A slide pushes a thin curved strip into a mould, and this finger does the pushing as well as half of the gripping. Datum: gripper centre, z = 0 at the jaw's shoulder, strip held.

Jaw: 10 wide, down to z −20.5, inner face at y −7.5, with two M2.5 × 12 screws from outside at x 0, z −6.5 and −15.5, ending at y −2.5. Strip: inner face of radius 54.75 about (−2.5, −54), 0.5 thick. Its tongue spans x −10 to 9, z −35 to −26, and may be picked up slightly high. Touch nothing below the tongue.

Loads: 79 N of grip and up to 82 N upward from the strip, with the slide's weight. The opposing finger stands at y 2.5 above z −25.9. It holds an inductive sensor of 0.8 mm range at x 0, z −29.5, which must stay off when the jaws close on nothing. Yearly need: 16.

Friction shouldn't have to carry the 82 N, so a ledge reaches over the tongue and takes it squarely. It is 3 mm high and closes 0.6 mm above the tongue. A 0.7 mm ramp on its edge presses a high strip down as the jaws close. It ends at y 2, 0.5 mm short of the opposing finger.

The push then goes up the finger into the jaw's shoulder, not through the screws. A channel 10.04 wide and 1 deep keeps the finger square on the jaw.

The pad is milled to a 54.8 mm radius and stops 2 mm above the strip's main edge. A flute 7 mm wide and about 3.5 deep runs up it in front of the sensor. With no strip between the jaws, the metal there stays well outside the 0.8 mm range.

It is milled from 7075-T6, since the M2.5 threads have only 5 mm of hold, and anodised.

The part in CadQuery (millimetres):

```python
"""Convex finger; z = 0 is on the gripper's mounting face, 64 above the jaw's shoulder."""

import cadquery as cq

LEAD_IN = 0.5
JAW_W = 10
JAW_BASE = -64
JAW_TIP = -84.5
JAW_IN = 7.5
JAW_SCREW_Z = (-70.5, -79.5)
FINGER_SCREW = 2.5
FINGER_W, FINGER_OUT, FINGER_TOP, FINGER_TIP, FINGER_CHAMFER, FINGER_PLAY = 24, 8.5, JAW_BASE, -97, 4.5, 0.04
PAD_BITE = 0.02
CONVEX_RELIEF = -1.5
INSERT_R = 55
INSERT_T = 0.5
INSERT_X = -2.5
INSERT_Y = 1
INSERT_BOTTOM = -121.5
INSERT_H = 22.5
INSERT_TONGUE = (-8, 12, 9)  # the fingers end above the strip's edge, and close on a tongue a little shorter than their pads
LEDGE_PLAY = 0.6
LEDGE_LEAD = 0.7
LEDGE_H = 3
LEDGE_Y = 2
LEDGE_Z = INSERT_BOTTOM + INSERT_H + INSERT_TONGUE[2] + LEDGE_PLAY
SENSOR_FREE_D = 7

INSERT_AXIS = (INSERT_X, INSERT_Y - INSERT_R)
JAW_HOLES = [(0, z) for z in JAW_SCREW_Z]
CHANNEL_X, CHANNEL_END, CHANNEL_R = (JAW_W + FINGER_PLAY) / 2, JAW_TIP - 2.5, 2.4
CHANNEL = [(-CHANNEL_X, FINGER_TOP), (-CHANNEL_X, CHANNEL_END), (CHANNEL_X, CHANNEL_END), (CHANNEL_X, FINGER_TOP)]
CHANNEL_MOUTH = [(-CHANNEL_X - LEAD_IN, FINGER_TOP), (-CHANNEL_X, FINGER_TOP - LEAD_IN), (CHANNEL_X, FINGER_TOP - LEAD_IN), (CHANNEL_X + LEAD_IN, FINGER_TOP)]
SENSOR_FREE = (0, INSERT_Y - INSERT_T / 2)

# A pad that follows the inside of the insert's curve
tip = cq.Workplane("XY", origin=(0, 0, FINGER_TIP))
pad_h = LEDGE_Z - FINGER_TIP
curve = tip.moveTo(*INSERT_AXIS).circle(INSERT_R - INSERT_T / 2 + PAD_BITE).extrude(pad_h)
pad = (
    tip.rect(FINGER_W, 2 * FINGER_OUT).extrude(pad_h)
    .intersect(curve)
    .faces("<Z").edges("<Y").chamfer(FINGER_CHAMFER)
)

shank = (
    cq.Workplane("XY", origin=(0, (CONVEX_RELIEF - FINGER_OUT) / 2, LEDGE_Z))
    .rect(FINGER_W, FINGER_OUT + CONVEX_RELIEF)
    .extrude(FINGER_TOP - LEDGE_Z)
)

# It slides up its jaw in a channel and butts on the jaw's shoulder; two screws from outside hold it
jaw_face = cq.Workplane("XZ", origin=(0, -JAW_IN, 0))
channel = (
    jaw_face.polyline(CHANNEL).close().extrude(FINGER_OUT - JAW_IN)
    .edges("|Y").edges("<Z").fillet(CHANNEL_R)
)
channel_mouth = jaw_face.polyline(CHANNEL_MOUTH).close().extrude(FINGER_OUT - JAW_IN)
screws = (
    cq.Workplane("XZ", origin=(0, CONVEX_RELIEF, 0))
    .pushPoints(JAW_HOLES)
    .circle(FINGER_SCREW / 2)
    .extrude(FINGER_OUT + CONVEX_RELIEF)
)

# The ledge closes clear over the tongue, and its ramp presses a high one down; in the mould the tongue slips up to it and is pushed home
ledge = (
    cq.Workplane("YZ", origin=(-FINGER_W / 2, 0, 0))
    .polyline([
        (CONVEX_RELIEF, LEDGE_Z),
        (LEDGE_Y - LEDGE_LEAD, LEDGE_Z),
        (LEDGE_Y, LEDGE_Z + LEDGE_LEAD),
        (LEDGE_Y, LEDGE_Z + LEDGE_H),
        (CONVEX_RELIEF, LEDGE_Z + LEDGE_H),
    ])
    .close()
    .extrude(FINGER_W)
)

# A flute across the pad keeps this finger out of the insert sensor's field when the jaws close empty
flute = tip.moveTo(*SENSOR_FREE).circle(SENSOR_FREE_D / 2).extrude(pad_h)

result = (
    pad.union(shank)
    .cut(channel)
    .cut(channel_mouth)
    .cut(screws)
    .union(ledge)
    .cut(flute)
)
```
